A spraying drone stands on two skids whose front legs lean outward. This part ties those legs together and stops them spreading or closing on landing.

Requirements, measured from the aircraft's centre plane:
- Each end enters a round socket, 14.3 mm bore, on a level common axis. The sockets open at 164.3 mm and end at 189.3 mm on either side.
- An M4 bolt crosses each socket at 174.3 mm; the two bolts are parallel.
- A 3 g landing at 100 kg, with side scrub, puts up to 1.4 kN along the part, pulling or pushing.
- It meets mud, crop chemicals and daily washing.
- Every gram is lifted on each flight.
- 2,000 a year.

The job is a straight tie that can also push, so I use round tube: 14 mm outside, to slide into the 14.3 mm sockets, and 378 mm long, which leaves 0.3 mm at each floor.

The bolts settle the wall. At 1.5 mm, an M4 bolt bears on 2 x 4 x 1.5 = 12 mm2, or 117 MPa at 1.4 kN. A 1 mm wall would raise that to 175 MPa. The net section at the hole sees only 31 MPa. In compression, the 329 mm between sockets buckles at about 7.4 kN.

6061-T6 drawn tube has the strength and weighs about 60 g at this length; a solid bar would weigh about 160 g. It is sawn square, cross-drilled 4.5 mm at both ends and anodised against the chemicals. The holes lie 14.7 mm from the ends, ample against tearing out.

CAD program (build123d, mm):

```python
"""Front brace."""

import math
from typing import NamedTuple
from build123d import *

SKID_D = 22
SKID_WALL = 1.5
SKID_X, SKID_LEAN = 256, 9.4  # at the floor; lean inward
SKID = [(200, 458), (408, 108), (378, SKID_D / 2), (268, SKID_D / 2), (172, 106)]  # y and z of the corners, one half
BRACE_D, BRACE_Z = 14, {-1: 300, 1: 240}  # front, rear
BRACE_GAP = 17
BRACE_BOLT = 32
HANGER_X = 54


def tan(degrees):
    return math.tan(math.radians(degrees))


def outline(points, z=0, r=0, inset=0):
    """A closed wire through points (x, y) or (x, y, radius), moved inward by inset, its corners rounded."""
    corners = [Vector(p[0], p[1], z) for p in points]
    hand = math.copysign(1, sum(a.cross(b).Z for a, b in zip(corners, corners[1:] + corners[:1])))
    ends, arcs = [], []
    for k, corner in enumerate(corners):
        come, go = (corner - corners[k - 1]).normalized(), (corners[(k + 1) % len(corners)] - corner).normalized()
        turn = math.atan2(come.cross(go).Z, come.dot(go))
        left = Vector(0, 0, 1).cross(come + go).normalized()
        corner += left * (hand * inset / math.cos(turn / 2))
        radius = points[k][2] if len(points[k]) > 2 else r
        radius = radius and max(radius - inset * hand * math.copysign(1, turn), 0.5)
        reach = radius * abs(math.tan(turn / 2))
        ends.append((corner - come * reach, corner + go * reach))
        crown = corner + left * math.copysign(radius / math.cos(turn / 2) - radius, turn)
        arcs.append([Edge.make_three_point_arc(ends[-1][0], crown, ends[-1][1])] if radius else [])
    return Wire([edge for k in range(len(corners)) for edge in (*arcs[k], Edge.make_line(ends[k][1], ends[(k + 1) % len(corners)][0]))])


def spun(profile, at=(0, 0)):
    """A profile of (radius, z) or (radius, z, fillet) revolved about an upright axis."""
    return Solid.revolve(Face(outline(profile)).moved(Pos(*at) * Rot(90, 0, 0)), 360, Axis((*at, 0), (0, 0, 1)))


def cut(*solids):
    add(list(solids), mode=Mode.SUBTRACT)


class Drilled(NamedTuple):
    """A drilled hole: depth is to the full diameter, thread the tapped depth."""
    at: tuple
    along: tuple
    d: float
    depth: float
    tap: float = 0
    thread: float = 0
    sink: float = 0
    ream: float = 0
    pitch: float = 0


UP = (0, 0, 1)
CLEAR = {3: 3.4, 4: 4.5, 5: 5.5, 6: 6.6, 8: 9}


def drill(holes):
    for h in holes:
        r, mouth = (h.ream or h.d) / 2, (h.tap or h.ream or h.d) / 2
        wall = [(h.sink / 2, -0.5), (h.sink / 2, 0), (mouth, h.sink / 2 - mouth)] if h.sink else [(mouth, -0.5)]
        wall += [(mouth, h.thread), (r, h.thread)] if h.tap else []
        cut(Plane(h.at, z_dir=h.along) * spun([(0, -0.5), *wall, (r, h.depth), (0, h.depth + r / tan(59))]))


def point(frame, *at):
    return tuple((frame * Pos(*at)).position)


def way(frame, *along):
    return tuple((frame * Pos(*along)).position - frame.position)


def on_skid(y, z):
    return Vector(SKID_X - z * tan(SKID_LEAN), y, z)


def on_leg(z):
    """The point of the rear left leg at that height."""
    (y0, z0), (y1, z1) = SKID[:2]
    return on_skid(y0 + (y1 - y0) * (z - z0) / (z1 - z0), z)


SKID_POINTS = [on_skid(y, z) for y, z in SKID] + [on_skid(-y, z) for y, z in reversed(SKID)]
LEG = (SKID_POINTS[0] - SKID_POINTS[1]).normalized()  # up the leg


def flip(v, sx, sy):
    return Vector(sx * v.X, sy * v.Y, v.Z)


def tee_frame(sx, sy):
    """x up the leg; the brace leaves in the xy plane."""
    leg = flip(LEG, sx, sy)
    return Plane(flip(on_leg(BRACE_Z[sy]), sx, sy), leg, leg.cross(Vector(-sx, 0, 0))).location


def through(frame, at, along, d, across):
    start = Vector(at) - Vector(along) * (across / 2)
    return Drilled(point(frame, *start), way(frame, *along), d, across + 1)


def brace_frame(sy):
    """z along the bolts of its tees."""
    return Plane(flip(on_leg(BRACE_Z[sy]), 0, sy), (1, 0, 0), way(tee_frame(1, sy), 0, 0, -sy)).location


def brace_half(sy):
    return round(on_leg(BRACE_Z[sy]).X - BRACE_GAP - 0.5)


def brace_holes(sy):
    bolts = [(on_leg(BRACE_Z[sy]).X - BRACE_BOLT, UP)] + [(HANGER_X, way(brace_frame(sy).inverse(), 0, 1, 0))] * (sy > 0)
    return [through(Location(), (s * x, 0, 0), along, CLEAR[4], BRACE_D) for x, along in bolts for s in (-1, 1)]


sy = -1

with BuildPart() as tube:
    with BuildSketch(Plane.YZ):
        Circle(BRACE_D / 2)
        Circle(BRACE_D / 2 - SKID_WALL, mode=Mode.SUBTRACT)
    extrude(amount=brace_half(sy), both=True)
    drill(brace_holes(sy))

result = tube.part
```
